- Folding arm of a small quadcopter: holds one motor, guides its leads and stands on the ground.
- Datum: hinge axis at x = y = 0, ground at z -38, +y toward the nose when open.
- Upper bearing: bore 8.8, z 9.9 to 12.2, in the hull. A retaining disc lies on the arm's end at z 12.35, with two 1.4 mm screws at (-2, ±1.9) and a 1 mm notch toward -x.
- The hull pocket, z 3.2 to 9.9, leaves 5.7 radius round the hinge. Its walls stop the arm 114° apart. Within the arm's sweep, the hull reaches 17 mm from the hinge just above the pocket, and 12 mm just below it.
- Motor axis at (76.8, 2.6), base face at z 4.5, three M1.4 on a 6.6 circle. The 17 mm bell turns above z 8.7.
- Three leads with a 4.2 × 1.3 plug must pass into the hull through the hinge.
- A separate cover, 1.0 thick, closes the underside and carries the lower bearing.
- Folded, the hull's edge runs through (79, 1) and (90, -9), at z -24 to -9, with the hull on the -y side.
- 5 N upward at the motor. 200,000 a year.

Stiffness at low mass calls for a hollow section, so the arm is an ABS moulding with 1.1 mm walls, open below for leads and cover.

Under the hull it is a neck 6 mm high; beyond, it deepens to a beam of 12 × 9.4 mm. With the cover fixed in, the neck's section modulus is about 44 mm³. Five newtons, 68 mm out, bend it at 8 MPa.

An 8.6 mm barrel stands on the root. Its 2.6 × 4.6 mm slot passes the plug, and a small key on top fits the disc's notch.

The motor sits in an 18.6 mm cup on a 1.2 mm floor. The cup's rim ends at z 8, 0.7 below the bell.

The leg starts beside the motor and tapers from 10 to 5.6 mm in width. I turn it 21° toward +y, which leaves about 2.5 mm to the hull when folded. It is hollow from its inner face to keep the walls even, and that hollow needs a slide in the mould. The hollow ends below the knee, where a solid block about 4 mm thick between the cup and the leg's outer face would sink and slow the cooling. A pocket from above therefore cores out the knee, just outside the cup's wall: about 2 mm wide and down to z 0.3. It leaves a floor of 1.2 mm, and walls of 1.1 to 1.4 mm up to z 3. Above that the knee slopes in toward the cup, and would bring the pocket's outer lip to a knife edge, so the lip ends flat at z 3.5, where it is 0.8 mm thick.

The model, in FreeCAD:

```python
"""Front right arm."""

import FreeCAD as App
import Part
from FreeCAD import Vector
import math

ARM_WALL = 1.1  # the arm's walls
THIN = 1.0  # thickness of the cover, and height of the key on the barrel
DRAFT = 0.6
COVE = 0.5
GAP = 0.1  # between the key and the disc's spring leaf
DISC_PILOT = 1.1
HINGE, MOTOR = (24.8, -42), (91, -81)
BELL_TOP, CRANK, FLOOR = 54, 2.6, 38
WIDE, HIGH, STEP, DIP, BEVEL = 9.4, 12, 17.5, 12.5, 1.6
NECK_LOW, NECK_TOP, ROOT_R, STEP_RUN, DIP_RUN = 3.7, 9.7, 5.3, 2.5, 4.5
ROOT_IN, ROOT_OUT, NECK_BEND = (2.4, -4.4), (-2.6, 4.3), 9  # where the neck's sides leave the root, and where the inner one straightens
CUP_D, CUP_BELOW_BELL, CUP_FLOOR, CUP_LEDGE = 18.6, 8, 1.2, 0.7
NECK_BEVEL = 0.7  # bevel along the neck
NECK_SEAM, SEAM_SIZE = ((9.2, 0.8), (15.2, -2.6)), (0.4, 0.15)  # across the front neck: its ends; width and depth
LEG_TURN, LEG_KNEE = 21, 3
LEG_TOP, LEG_TIP = (4.8, 12.6, 10), (6.6, 10.3, 5.6)  # from and to the motor's axis, width
KNEE_POCKET = [(6, 3.6, 0.4), (7.6, 3.6, 0.4), (8.5, 1.6, 0.4)]  # cores out the leg's root under the motor, inside the cup
OUTER_POCKET, LIP_TOP = [(9.5, 1.8, 0.4), (8.7, 3.7, 0.4), (11.5, 3.7, 0.4)], 3.5  # cores out the knee outside the cup; its outer lip ends flat at this height, before the knee's slope brings it to an edge
BARREL_D = 8.6
SOCKET_H = 2.3
END_PLAY, HINGE_PLAY = 0.2, 0.05  # part of the retaining disc is a spring leaf, which takes up the end play and draws the thrust ring against the hull's shelf
SHELF = NECK_TOP + 0.2  # underside of the hinge's shelf
BARREL_TOP = SHELF - HINGE_PLAY + SOCKET_H + END_PLAY
LEAF_ROOT = -0.6
DISC_HOLES = [(-2, 1.9), (-2, -1.9)]
WIRE_AT = (1.1, 0)
WIRE_SLOT = (1.3, 2.3)
WIRE_NOTCH = 1
COVER_STOP_D = 1.4
BELL_D = 17
MOTOR_H = 11.5
BASE_D = 12
MOTOR_PCD = 6.6
MOTOR_THREAD = 1.4

ARM_SPAN = math.sqrt(math.dist(HINGE, MOTOR) ** 2 - CRANK ** 2)
MOTOR_AT = (ARM_SPAN, CRANK)
CUP_TOP = BELL_TOP - CUP_BELOW_BELL - FLOOR
MOTOR_SEAT = BELL_TOP - MOTOR_H - FLOOR

FLAT = App.Placement()
SIDE = App.Placement(Vector(), App.Rotation(Vector(1, 1, 1), 120))  # outlines in (y, z) drawn toward +x
ACROSS = App.Placement(Vector(), App.Rotation(Vector(1, 0, 0), 90))  # outlines in (x, z) drawn toward -y
LEG_PLANE = App.Placement(Vector(*MOTOR_AT, 0), App.Rotation(Vector(0, 0, 1), LEG_TURN))


def tan(degrees):
    return math.tan(math.radians(degrees))


def turned(point, degrees, about=(0, 0)):
    c, s = math.cos(math.radians(degrees)), math.sin(math.radians(degrees))
    return (about[0] + c * point[0] - s * point[1], about[1] + s * point[0] + c * point[1])


def rect(x0, x1, y0, y1, r=0):
    return [(x0, y0, r), (x1, y0, r), (x1, y1, r), (x0, y1, r)]


def centred(half_x, half_y, r=0, at=(0, 0)):
    return rect(at[0] - half_x, at[0] + half_x, at[1] - half_y, at[1] + half_y, r)


def corners(points):
    """Each corner of an outline with the ways in and out, and its radius."""
    spots = [Vector(p[0], p[1], 0) for p in points]
    for k, p in enumerate(points):
        way_in = (spots[k] - spots[k - 1]).normalize()
        way_out = (spots[(k + 1) % len(spots)] - spots[k]).normalize()
        yield spots[k], way_in, way_out, p[2] if len(p) > 2 else 0


def inset(points, by):
    """The outline moved inward; its radii follow."""
    sense = math.copysign(1, sum(a[0] * b[1] - b[0] * a[1] for a, b in zip(points, [*points[1:], points[0]])))
    out = []
    for at, a, b, r in corners(points):
        spot = at + Vector(0, 0, sense).cross(a + b) * (by / (1 + a.dot(b)))
        out.append((spot.x, spot.y, r and max(r - by * math.copysign(1, a.cross(b).z * sense), 0.2)))
    return out


def outline(points, z=0.0):
    ends, edges, up = [], [], Vector(0, 0, z)
    for at, a, b, r in corners(points):
        half = math.acos(max(-1, min(1, a.dot(b)))) / 2
        reach = r * math.tan(half)
        mid = at + (b - a).normalize() * (r / math.cos(half) - r) + up if r else None
        ends.append((at - a * reach + up, mid, at + b * reach + up))
    for (start, mid, end), following in zip(ends, [*ends[1:], ends[0]]):
        if mid is not None:
            edges.append(Part.Arc(start, mid, end).toShape())
        edges.append(Part.LineSegment(end, following[0]).toShape())
    return Part.Wire(edges)


def between(first, z0, second, z1, on=FLAT):
    """A loft with straight sides from one outline to another."""
    return Part.makeLoft([outline(first, z0), outline(second, z1)], True, True).transformed(on.toMatrix())


def prism(points, z0, z1, draft=DRAFT, on=FLAT):
    """The outline at z0, extruded to z1 and narrowing by its draft."""
    if not draft:
        return Part.Face(outline(points, z0)).extrude(Vector(0, 0, z1 - z0)).transformed(on.toMatrix())
    return between(points, z0, inset(points, abs(z1 - z0) * tan(draft)), z1, on)


def post(at, d, z0, z1, draft=DRAFT, seam=37):
    """A boss or hole of diameter d at z0, narrowing by its draft toward z1. Its seam is best turned to where other material hides it."""
    high = abs(z1 - z0)
    solid = Part.makeCone(d / 2, d / 2 - high * tan(draft), high) if draft else Part.makeCylinder(d / 2, high)
    turn = App.Rotation(Vector(0, 0, 1), seam) * App.Rotation(Vector(1, 0, 0), 0 if z1 > z0 else 180)
    return solid.transformed(App.Placement(Vector(*at, z0), turn).toMatrix())


def lying_at(shape, height):
    """The edges that lie flat at this height."""
    return [e for e in shape.Edges
            if all(abs(e.valueAt(t).z - height) < 0.01
                   for t in (e.FirstParameter, (e.FirstParameter + e.LastParameter) / 2, e.LastParameter))]


def coved(room, height):
    """A hollow with the edges at this height rounded, which become a piece's inside corners."""
    return room.makeFillet(COVE, lying_at(room, height))


def arm_plan():
    inner, outer = CRANK - WIDE / 2, CRANK + WIDE / 2
    return [(-2, -2.5), ROOT_IN, (NECK_BEND, inner, 6), (ARM_SPAN, inner), (ARM_SPAN, outer), (outer - 2, outer, 5), ROOT_OUT]


def cover_stops():
    """The ribs that the cover is welded down to, in the root and along the beam."""
    root = [(turned((ROOT_R - ARM_WALL, 0), angle), NECK_LOW, angle) for angle in (130, 230)]
    along = [((x, CRANK + side * (WIDE / 2 - ARM_WALL)), 0, 90 * side) for x in (DIP + DIP_RUN + 4, ARM_SPAN - CUP_D - 6) for side in (1, -1)]
    return [post(at, COVER_STOP_D, level + THIN, HIGH, -DRAFT, outward) for at, level, outward in root + along]


def along_arm(profile):
    return prism(profile, -60, 60, 0, ACROSS)


def leg_section(inner, outer, wide):
    return [(inner, -wide / 2, 0.4), (outer, -wide / 2, 1.4), (outer, wide / 2, 1.4), (inner, wide / 2, 0.4)]


def under_back(depth):
    """All that lies so deep under the arm's back, which steps up from the neck to the beam."""
    return along_arm(inset([(-40, -5), (130, -5), (130, HIGH), (STEP + STEP_RUN, HIGH), (STEP, NECK_TOP), (-40, NECK_TOP)], depth))


def beam():
    """Root, neck and beam, as far as the motor's axis."""
    half = WIDE / 2
    body = prism(arm_plan(), 0, HIGH).fuse(post((0, 0), 2 * ROOT_R, 0, NECK_TOP)).removeSplitter()
    body = body.common(under_back(0))
    for side in (1, -1):
        edge = [(CRANK + side * (half - BEVEL - 1), HIGH + 1), (CRANK + side * (half + 1), HIGH - BEVEL - 1), (CRANK + side * (half + 1), HIGH + 1)]
        body = body.cut(prism(edge, STEP + 0.2, ARM_SPAN + 1, 0, SIDE))
    return body


def channel():
    """The hollow of root, neck and beam. The beam's corners take the radius that leaves a full wall under its bevels."""
    half, neck, top = WIDE / 2 - ARM_WALL, NECK_TOP - ARM_WALL, HIGH - ARM_WALL
    room = prism(inset(arm_plan(), ARM_WALL), 0, neck).fuse(post((0, 0), 2 * (ROOT_R - ARM_WALL), 0, neck)).removeSplitter()
    room = coved(room, neck)
    span = prism(rect(STEP, ARM_SPAN, CRANK - half, CRANK + half), 0, top)
    long_edges = [e for e in lying_at(span, top) if e.Length > 2 * half]
    span = span.makeFillet(BEVEL / (2 - math.sqrt(2)) - ARM_WALL, long_edges)
    return room.fuse(span.common(under_back(ARM_WALL))).removeSplitter()


def bell_room(depth):
    return post(MOTOR_AT, BELL_D + 1 + 2.2 * depth, CUP_TOP, HIGH + 1, -15)


def wire_window():
    x, y = MOTOR_AT
    return prism(rect(x - CUP_D / 2 - 3, x - BASE_D / 2 - 0.3, y - 2.5, y + 2.5), THIN + 0.5, CUP_TOP - ARM_WALL, 3)


def arm_room():
    """The wire channel and the room under the motor, both open below."""
    floor = MOTOR_SEAT - CUP_FLOOR
    room = channel().cut([post(MOTOR_AT, CUP_D, floor, HIGH, -DRAFT), bell_room(ARM_WALL)])
    room = room.fuse(post(MOTOR_AT, CUP_D - 2 * ARM_WALL, 0, THIN)).removeSplitter()
    room = room.fuse(coved(post(MOTOR_AT, CUP_D - 2 * (ARM_WALL + CUP_LEDGE), THIN, floor), floor)).removeSplitter()
    return room.fuse(wire_window()).removeSplitter()


def leg_groove():
    """The hollow in the leg's inner face, which a slide forms."""
    rows = [[(-90, -wide / 2 + ARM_WALL - 1.2), (outer - ARM_WALL, -wide / 2 + ARM_WALL, 0.4), (outer - ARM_WALL, wide / 2 - ARM_WALL, 0.4), (-90, wide / 2 - ARM_WALL + 1.2)] for _, outer, wide in (LEG_TOP, LEG_TIP)]
    groove = between(rows[0], 0, rows[1], -FLOOR, LEG_PLANE)
    return groove.common(prism([(-90, 0.4), (20, -1), (20, 2.2 - FLOOR), (-90, 0.6 - FLOOR)], -60, 60, 0, LEG_PLANE * ACROSS))


body = beam()
body = body.cut(along_arm([(-40, NECK_LOW), (DIP, NECK_LOW), (DIP + DIP_RUN, 0), (DIP + DIP_RUN, -5), (-40, -5)]))
neck_bevels = along_arm(rect(ROOT_R + 1, STEP + 0.1, NECK_TOP - NECK_BEVEL, NECK_TOP + 0.2))
body = body.cut(neck_bevels.cut(prism(arm_plan(), NECK_TOP - NECK_BEVEL, NECK_TOP + 0.2, 45)))
body = body.fuse(post(MOTOR_AT, CUP_D, 0, CUP_TOP, seam=180)).removeSplitter()
body = body.cut(bell_room(0))

# thrust ring and barrel
ring = post((0, 0), 2 * ROOT_R - 0.6, NECK_TOP, SHELF - HINGE_PLAY, 0)
barrel = post((0, 0), BARREL_D, NECK_TOP, BARREL_TOP, 0)
barrel = barrel.makeChamfer(0.3, lying_at(barrel, BARREL_TOP))
body = body.fuse([ring, barrel]).removeSplitter()
key = prism(rect(0.5 - BARREL_D / 2, LEAF_ROOT - GAP, 0.02 - WIRE_NOTCH / 2, WIRE_NOTCH / 2 - 0.02, 0.3), BARREL_TOP, BARREL_TOP + THIN, 3)  # clocks the disc
body = body.fuse(key).removeSplitter()
body = body.cut(arm_room().cut(cover_stops()))

start, end = [Vector(x, y, NECK_TOP) for x, y in NECK_SEAM]
along = (end - start).normalize() * (SEAM_SIZE[0] / 2)
across = Vector(-along.y, along.x, 0)
seam = Part.Wire([
    Part.LineSegment(start + across, end + across).toShape(),
    Part.Arc(end + across, end + along, end - across).toShape(),
    Part.LineSegment(end - across, start - across).toShape(),
    Part.Arc(start - across, start - along, start + across).toShape(),
])
body = body.cut(Part.Face(seam).extrude(Vector(0, 0, -SEAM_SIZE[1])))

top = leg_section(*LEG_TOP)
knee = inset(top, LEG_KNEE * tan(1))
leg = between(top, 0, leg_section(*LEG_TIP), -FLOOR, LEG_PLANE)
leg = leg.makeFillet(0.3, lying_at(leg, -FLOOR))
knee_body = between(top, 0, knee, LEG_KNEE, LEG_PLANE).fuse(
    between(knee, LEG_KNEE, leg_section(LEG_TOP[0] + 0.2, CUP_D / 2 + 0.3, LEG_TOP[2] - 1.2), CUP_TOP - 0.3, LEG_PLANE))
knee_body = knee_body.cut(post(MOTOR_AT, CUP_D - 2 * ARM_WALL, 0, CUP_TOP, 0))
leg_root = prism(top, 0, MOTOR_SEAT, -DRAFT, LEG_PLANE).common(post(MOTOR_AT, CUP_D - ARM_WALL, 0, MOTOR_SEAT, 0))  # the leg's root under the motor
for piece in (leg, knee_body, leg_root):
    body = body.fuse(piece).removeSplitter()

pockets = [prism([*half, *((x, -y, r) for x, y, r in half[::-1])], CUP_TOP, 0.3, on=LEG_PLANE) for half in (KNEE_POCKET, OUTER_POCKET)]
lip = prism(rect(OUTER_POCKET[-1][0] - 0.2, CUP_D, -LEG_TOP[2], LEG_TOP[2]), LIP_TOP, CUP_TOP, 0, LEG_PLANE)
body = body.cut([leg_groove(), *pockets, lip])

body = body.cut(coved(post(MOTOR_AT, CUP_D - 2 * ARM_WALL - 0.1, CUP_TOP, MOTOR_SEAT), MOTOR_SEAT))
motor_screws = [turned((MOTOR_PCD / 2, 0), angle, MOTOR_AT) for angle in (0, 120, 240)]
motor_holes = [(MOTOR_AT, 2.8), *((at, MOTOR_THREAD + 0.25) for at in motor_screws)]
body = body.cut([post(at, d, MOTOR_SEAT - CUP_FLOOR - 0.1, MOTOR_SEAT, 0) for at, d in motor_holes])
body = body.cut(prism(centred(*WIRE_SLOT, 0.6, WIRE_AT), NECK_LOW + 2, BARREL_TOP, -DRAFT))
body = body.cut([post(at, DISC_PILOT, NECK_LOW + 2, BARREL_TOP, 0) for at in DISC_HOLES])

result = body.removeSplitter()
Part.show(result)
```
